The outer shell of a turbomolecular pump, needed 1,000 times a year, hangs from a vacuum chamber by an ISO-K 100 flange, carries the rest of the 5 kg pump, bears 1 bar from outside and must help to hold the pieces if the 50,000 rpm rotor breaks. Measured down from the sealing face, it presses on a stack of rings 109.94 mm across at 14.5 mm, whose top has a 99 mm bore, and ends just above a base face at 107 mm, where a 109.94 mm spigot with an O-ring enters it. Six M4 screws come up through the base on a 121 mm circle and reach 11 mm in; a vent stub, M10 × 1 with an 18 mm collar and a 10 × 1.5 O-ring, enters at 83.25 mm down, 70° round from one of the screws, its collar seated at 64.5 mm radius, and an optional 100 mm inlet screen needs a seat.

The shell sees high vacuum and holds up the pump, so I turn it in one piece from thick aluminium 6061 tube, with no joint between flange and screws. Bore and shoulder are cut in one chucking, because the shoulder clamps the stack square.

The bore is 110 mm. Behind the flange the outside drops to 115 mm to let the claws in, which leaves 2.5 mm of wall. Air pressure stresses that by 0.1 × 56 / 2.5, about 2 MPa. Below, the neck is 117.5 mm, with 3.75 mm of wall. The lowest 37 mm widen to 131 mm, since the M4 holes and the vent's thread need 10.5 mm of metal.

A breaking rotor loads these walls far harder than the air does. With about 0.00048 kg m² at 50,000 rpm, or 5,236 rad/s, it holds ½ × 0.00048 × 5,236², about 6.6 kJ. I have not shown that the 2.5 and 3.75 mm walls, with the rings inside them, stop its pieces. Before any pump is sold, one must be burst at full speed in a bunker, and the neck thickened if a piece gets out.

The bore opens to 113 mm at the bottom, a cone that leads the O-ring in. The shell is 106.5 mm long and stops 0.5 mm short of the base, so the screws load the rings and not the rim. The screen's seat is a step 11 mm down.

The part in build123d (millimetres):

```python
"""Housing."""

from collections import namedtuple
from build123d import *

HOUSING_H = 106.5
TOP = 206
ROTOR_DEPTH = 22
Z_ROTOR = TOP - ROTOR_DEPTH
BODY_D = 131
Groove = namedtuple("Groove", "z width root")  # z is its middle, root a diameter
Stage = namedtuple("Stage", "blades angle height root pitch vane")
UPPER = Stage(blades=54, angle=42, height=3, root=34, pitch=9, vane=35)
MIDDLE = Stage(blades=40, angle=30, height=3, root=34, pitch=8, vane=25)
LOWER = Stage(blades=28, angle=18, height=2.8, root=38, pitch=6.7, vane=14)
STAGES = 2 * [UPPER] + [MIDDLE] + 7 * [LOWER]
ROWS = STAGES + [LOWER]
ROW_TOPS = [-sum(stage.pitch for stage in STAGES[:i]) for i in range(len(ROWS))]
ROW_GAP = 1
STACK_D = 110
NEST_SKIRT = 2
NEST_NECK = 4
SHEET = 0.5
Z_DISCS = [Z_ROTOR + top + ROW_GAP for top in ROW_TOPS[1:]]
RETURN_DROP = (NEST_NECK + NEST_SKIRT + SHEET) / 2 - SHEET
VENTED = 8  # the spacer under this disc also lets the vent gas in
FLANGE_D, FLANGE_T, RECESS_D, RECESS_DEPTH = 130, 12, 102, 4.5  # ISO-K 100
CLAW_IN, CLAW_OUT, CLAW_DEPTH = FLANGE_D - 15, FLANGE_D - 5, 2  # ISO-K claw groove
RIM_GROOVE = Groove(-FLANGE_T / 2, 5, 127.4)  # round, for a collar flange's ring
RIM_GROOVE_R = RIM_GROOVE.width / 2
NECK_D, SKIRT_TOP, NECK_TOP, NECK_CONE = 117.5, -69.5, -22.5, 1.5
SCREEN_D, SCREEN_SEAT, THROAT_D, SHOULDER = 100, -11, 99, -14.5  # the inlet screen is an accessory; its seat stays empty
WAIST = [(BODY_D, SKIRT_TOP, 0.8), (NECK_D, SKIRT_TOP), (NECK_D, NECK_TOP), (CLAW_IN, NECK_TOP + NECK_CONE),
         (CLAW_IN, -FLANGE_T), (FLANGE_D, -FLANGE_T, 0.3)]
HOUSING = ([(BODY_D, -HOUSING_H, 0.3), *WAIST, (FLANGE_D, 0, 0.3)],
           [(STACK_D + 3, -HOUSING_H), (STACK_D, 3.5 - HOUSING_H), (STACK_D, SHOULDER), (THROAT_D, SHOULDER),
            (THROAT_D, SCREEN_SEAT), (SCREEN_D, SCREEN_SEAT), (SCREEN_D, -RECESS_DEPTH), (RECESS_D, -RECESS_DEPTH),
            (RECESS_D, 0, 0.3)])
HOUSING_SCREWS = 6
HOUSING_PCD = 121
HOUSING_TAP = 12.5
Port = namedtuple("Port", "flange recess neck bore key pilot collar collar_h length thread pitch screwed tapped cord gland seat angle z")
VENT = Port(flange=30, recess=12.2, neck=14, bore=6, key=5, pilot=5.1, collar=18, collar_h=3, length=19,  # KF 10
            thread=10, pitch=1, screwed=9, tapped=13.5, cord=1.5, gland=14, seat=64.5, angle=70,
            z=Z_DISCS[VENTED - 1] - RETURN_DROP)
SPOT_PLAY = 0.5  # round a collar in its spot face
SQUEEZED = 0.75  # what is left of an O-ring's cord
UP = (Align.CENTER, Align.CENTER, Align.MIN)
DOWN = (Align.CENTER, Align.CENTER, Align.MAX)


def contours(outline):
    """The outside and the inside of a turned outline as (radius, z) points, with the chamfers cut."""
    outside, inside = outline
    loop = outside + inside[::-1]
    corners = [Vector(d / 2, z) for d, z, *_ in loop]
    cut = []
    for i, (_, _, *size) in enumerate(loop):
        here, neighbours = corners[i], (corners[i - 1], corners[(i + 1) % len(loop)])
        ends = [here + (other - here).normalized() * size[0] for other in neighbours] if size else [here]
        cut.append([(end.X, end.Y) for end in ends])
    return sum(cut[:len(outside)], []), sum(cut[len(outside):], [])[::-1]


def section(outline, grooves=()):
    """Half the section of a turned piece, with the grooves in its outside."""
    outside, inside = contours(outline)
    with BuildSketch(Plane.XZ) as half:
        Polygon(*outside, *inside[::-1], align=None)
        for groove in grooves:
            with Locations((groove.root / 2, groove.z)):
                Rectangle(BODY_D, groove.width, align=(Align.MIN, Align.CENTER), mode=Mode.SUBTRACT)
    return half.sketch


def radial(angle, radius, z):
    """A place on the pump's side: its z points outward and its y up."""
    return Rot(0, 0, angle) * Pos(radius, 0, z) * Rot(0, 90, 90)


def port_socket(port):
    """What a port takes out of the wall: spot face, O-ring gland and thread."""
    with BuildPart() as socket:
        Cylinder((port.collar + SPOT_PLAY) / 2, BODY_D / 2 - port.seat + 1, align=UP)
        Cylinder(port.gland / 2, SQUEEZED * port.cord, align=DOWN)
        Cylinder(port.thread / 2, port.tapped, align=DOWN)
    return socket.part


with BuildPart() as housing:
    revolve(section(HOUSING))
    with Locations((0, 0, RIM_GROOVE.z)):
        Torus(RIM_GROOVE.root / 2 + RIM_GROOVE_R, RIM_GROOVE_R, mode=Mode.SUBTRACT)
    with BuildSketch(Plane.XY.offset(-FLANGE_T)):
        Circle(CLAW_OUT / 2)
        Circle(CLAW_IN / 2, mode=Mode.SUBTRACT)
    extrude(amount=CLAW_DEPTH, mode=Mode.SUBTRACT)
    with Locations((0, 0, -HOUSING_H)), PolarLocations(HOUSING_PCD / 2, HOUSING_SCREWS):
        Cylinder(2, HOUSING_TAP, align=UP, mode=Mode.SUBTRACT)
    with Locations(radial(VENT.angle, VENT.seat, VENT.z - TOP)):
        add(port_socket(VENT), mode=Mode.SUBTRACT)

result = housing.part
```
